- Rotor shaft of a robot joint drive, with the arm's cables passing through it inside a tube that is 33 mm across at its thickest and turns only with the joint.
- Datum: the drive's mounting face, z = 0, load side positive.
- Ball bearings with 40 mm bore and 7 mm width at z = −4 to 3 and 17.5 to 24.5.
- Gear's wave generator, 40 mm bore, at z = 26 to 39, pressed on from the front.
- Rotor (z = −19 to −5), brake hub (−30 to −21.5) and code disc hub (−47 to −41.5) are bored to suit and go on from the rear, after the bearings.
- Rubber seal lips run on 40 mm diameters between the bearings and ahead of the wave generator.
- Neighbours that do not spin with it begin at z = 44 and −48.5.
- Up to 3,500 rpm; up to 5.4 N m; brake 4.5 N m.
- In grease at the front, dry at the rear.
- Needed: 1,000 a year.

The cable tube sets the bore at 34 mm and the bearings set the outside at 40 mm, so the wall is only 3 mm. Strength is no problem: under the brake hub 4.5 N m gives about 1 MPa. Wear and roundness matter more. The shaft is turned from 42CrMo4, hardened for the seal lips and ground.

Diameters fall in steps of about 0.5 mm towards the rear: 40, 39.5, 39 and 38.5 mm. The rear bearing and each hub behind it slide freely over the seats behind their own and start to press only on their own diameter. The front bearing is pressed along the whole 40 mm length. Rotor, brake hub and wave generator have 0.05 mm of interference, the bearings 0.012 mm. The code disc is bonded, with 0.06 mm for the glue.

A collar 1.5 mm wide and 42.4 mm across separates front bearing and wave generator, and both are pressed up to it. The 91 mm length leaves 1 mm at the front and 0.5 mm at the rear.

CAD program (build123d, mm):

```python
"""Large hollow shaft."""

from types import SimpleNamespace as Sizes
from build123d import *

LEAD_IN = 0.5
PRESS = 0.05  # on a ground shaft's diameter under a hub; at its least it carries ten times the motor's rated torque, or the brake's
BEARING_PRESS = 0.012
BOND = 0.06  # glue line, on the diameter
ACTUATORS = {
    "large": Sizes(gear_size=32, gear_d=142, mount_pcd=132, out_pcd=100, out_d=110, wave_d=82, ring=29, gear=38, screw=5, flange_d=146, flange=8,
                   body_d=121, stator_d=107, magnet_d=74, stack=16, shaft_d=40, bore=34, bearing="6808", bearing_d=52, bearing_w=7, brake=18,
                   plate=9, plate_hole=66, plug_r=47.5, mount_screw=45, gear_screw=35, out_screw=16, cap_screw=35, watts=800, amps=4.4, mm2=0.5, quad_d=3.3, brake_nm=4.5),
    "medium": Sizes(gear_size=25, gear_d=110, mount_pcd=102, out_pcd=77, out_d=85, wave_d=62, ring=21, gear=30, screw=4, flange_d=122, flange=7,
                    body_d=93, stator_d=80, magnet_d=58, stack=12, shaft_d=30, bore=25, bearing="6806", bearing_d=42, bearing_w=7, brake=14,
                    plate=7, plate_hole=50, plug_r=34, mount_screw=35, gear_screw=25, out_screw=12, cap_screw=30, watts=400, amps=2.6, mm2=0.34, quad_d=2.8, brake_nm=2.2),
    "small": Sizes(gear_size=20, gear_d=90, mount_pcd=84, out_pcd=62, out_d=70, wave_d=50, ring=15, gear=22, screw=3, flange_d=98, flange=8,
                   body_d=76, stator_d=63, magnet_d=45, stack=9, shaft_d=25, bore=21, bearing="6705", bearing_d=32, bearing_w=4, brake=11,
                   plate=6, plate_hole=42, plug_r=26.5, mount_screw=30, gear_screw=20, out_screw=10, cap_screw=30, watts=200, amps=1.6, mm2=0.2, quad_d=2.4, brake_nm=1.2),
}
PILOT = 2  # depth of the registers
END_TURNS = 3
SEAL_WIDTH = 4
for a in ACTUATORS.values():
    a.out = a.flange + a.gear  # output face
    a.web = (a.flange - 4, a.flange + PILOT)
    a.iron = (a.web[0] - 1 - END_TURNS - a.stack, a.web[0] - 1 - END_TURNS)
    a.frame_end = a.iron[0] - END_TURNS - 1 - PILOT
    a.brake_end = a.frame_end - a.brake
    a.board_seat = a.brake_end - 1.5
    a.rear = a.board_seat - 9
    a.guard_seat = a.out - 2
    a.wave = (a.guard_seat - SEAL_WIDTH - 1 - round(a.gear / 3), a.guard_seat - SEAL_WIDTH - 1)
    a.land = (a.flange - 5, a.wave[0] - 1.5 - a.bearing_w)  # between the two bearings
    a.seal_r = a.bearing_d / 2 - 1
    a.guard_r = (a.bore / 2 - 0.5 - round((a.out - a.rear) * 0.01, 1), a.bore / 2 - 0.5)  # at its tip and its root
    a.hub_r = a.bearing_d / 2 + 2.5
    a.yoke_r = a.magnet_d / 2 - 2
    a.cap_pcd = (a.body_d + a.stator_d) / 2
    a.post_r = a.stator_d / 2 - 5
LARGE, MEDIUM, SMALL = ACTUATORS.values()


def turned(profile, on=Plane.XY, mode=Mode.ADD):
    """Revolves (radius, height) points about the normal of a plane; a third number rounds that corner."""
    with BuildSketch(Plane(on.origin, on.x_dir, -on.y_dir)) as half:
        with BuildLine():
            Polyline(*[p[:2] for p in profile], close=True)
        make_face()
        for r, z, corner in (p for p in profile if len(p) == 3):
            fillet(half.vertices().sort_by_distance((r, z))[0], corner)
    revolve(half.sketch, Axis(on.origin, on.z_dir), mode=mode)


def closed(profile):
    """The section of a turned piece from its outside and inside contours, both with z rising."""
    return profile.outside + profile.inside[::-1]


def shaft_seats(a):
    """Diameters under rotor yoke, brake disc and code disc."""
    return a.shaft_d - 0.5, a.shaft_d - 1, a.shaft_d - 1.5


def shaft_profile(a):
    """Hardened and ground; the nose ahead of the wave generator carries the front seal's lip."""
    yoke, brake, disc = ((d + fit) / 2 for d, fit in zip(shaft_seats(a), (PRESS, PRESS, -BOND)))
    journal, plug, nose, collar = *((a.shaft_d + fit) / 2 for fit in (BEARING_PRESS, PRESS, 0)), a.shaft_d / 2 + 1.2
    rear, back, front, end = a.rear + 2.5, a.land[0] - a.bearing_w - 0.8, a.land[1] + a.bearing_w, a.guard_seat - 1
    return Sizes(
        outside=[(disc - 0.3, rear), (disc, rear + 0.3), (disc, a.board_seat), (brake, a.board_seat), (brake, a.iron[0] - END_TURNS - 2), (yoke, a.iron[0] - END_TURNS - 1), (yoke, back), (journal, back + 0.5),
                 (journal, front), (collar, front), (collar, a.wave[0]), (plug, a.wave[0]), (plug, a.wave[1]), (nose, a.wave[1] + LEAD_IN), (nose, end - 1), (nose - LEAD_IN, end)],
        inside=[(a.bore / 2, rear), (a.bore / 2, end)])


profile = shaft_profile(LARGE)

with BuildPart() as piece:
    turned(closed(profile))

result = piece.part
```
